Two discs on a stirrer's motor shaft, a magnet carrier and a slotted speed wheel, each need one of these to hold them square and drive them. Each disc is 1.5 mm steel with a hexagonal hole 8.1 mm across flats and lies on the datum face. The shaft is 5 mm, with a flat 0.5 mm deep and 3.1 mm long centred 3 mm behind that face, to take an M3 x 4 set screw. Behind the datum a fan may touch at 6 mm. In front of the carrier's datum, magnets start 8.3 mm from the axis and a fixed nut hangs 3.95 mm away; in front of the wheel's, the motor's bearing housing, 16 mm across, ends 3.2 mm away. Torque is at most 0.12 N m at 1,600 rpm, in air up to about 200 °C. At two per stirrer, 20,000 are needed a year.

Joining a thin disc to a hub without screws or welding suggests staking, so the material is soft mild steel S235, turned from bar. A round spigot is upset until it fills the disc's hexagon, which carries the torque: 0.12 N m at 4 mm is only 30 N. Its end is rolled into a 10.4 mm rim that holds the disc down. The rim stands 2.15 mm above the datum, clear of the nut by 1.8 mm and of the bearing housing by 1.05 mm, and stays inside the magnets.

The body is 14 mm across and 6 mm long, filling the space up to the fan. Its bore is 5.02 mm for a close fit on the shaft. Inside the spigot the bore opens to 5.5 mm, so that metal pushed inward by staking does not grip the shaft.

One M3 cross hole lies 3 mm behind the datum, in line with the flat. The wall gives it 4.5 mm of thread, and the screw ends below the surface.

The part in OpenSCAD (millimetres):

```openscad
// Hub. Carrier or wheel lies on z = 0; the spigot is upset into its hexagon and rolled over it.

$fn = 96;

EDGE_BREAK = 0.4;
HUB_D = 14;
HUB_H = 6;
HUB_BORE = 5.02;
SPIGOT_D = 8;
SPIGOT_H = 3.4;
SPIGOT_BORE = 5.5;
RIM_D = 10.4;
RIM_H = 0.65;
KEY_AF = 8.1;  // the hexagon that a staked spigot fills
KEY_R = 0.6;
CARRIER_T = 1.5;
eps = 0.01;

module hexagon(across, radius = 0) {
    offset(r = radius)
        offset(delta = -radius)
            circle(r = across / 2 / cos(30), $fn = 6);
}

module body() {
    rotate_extrude()
        polygon([
            [0, -HUB_H],
            [HUB_D / 2 - EDGE_BREAK, -HUB_H],
            [HUB_D / 2, -HUB_H + EDGE_BREAK],
            [HUB_D / 2, 0],
            [0, 0]
        ]);
}

staked = true;

difference() {
    union() {
        body();
        if (staked) {
            translate([0, 0, -eps])
                linear_extrude(CARRIER_T + 2 * eps)
                    hexagon(KEY_AF, KEY_R);
            translate([0, 0, CARRIER_T])
                cylinder(d = RIM_D, h = RIM_H);
        } else {
            translate([0, 0, -eps])
                cylinder(d = SPIGOT_D, h = SPIGOT_H + eps);
        }
    }
    cylinder(d = SPIGOT_BORE, h = HUB_H);
    translate([0, 0, -HUB_H - eps])
        cylinder(d = HUB_BORE, h = 2 * HUB_H);
    translate([0, 0, -HUB_H / 2])
        rotate([0, 90, 0])
            cylinder(r = 1.5, h = HUB_D);
}
```
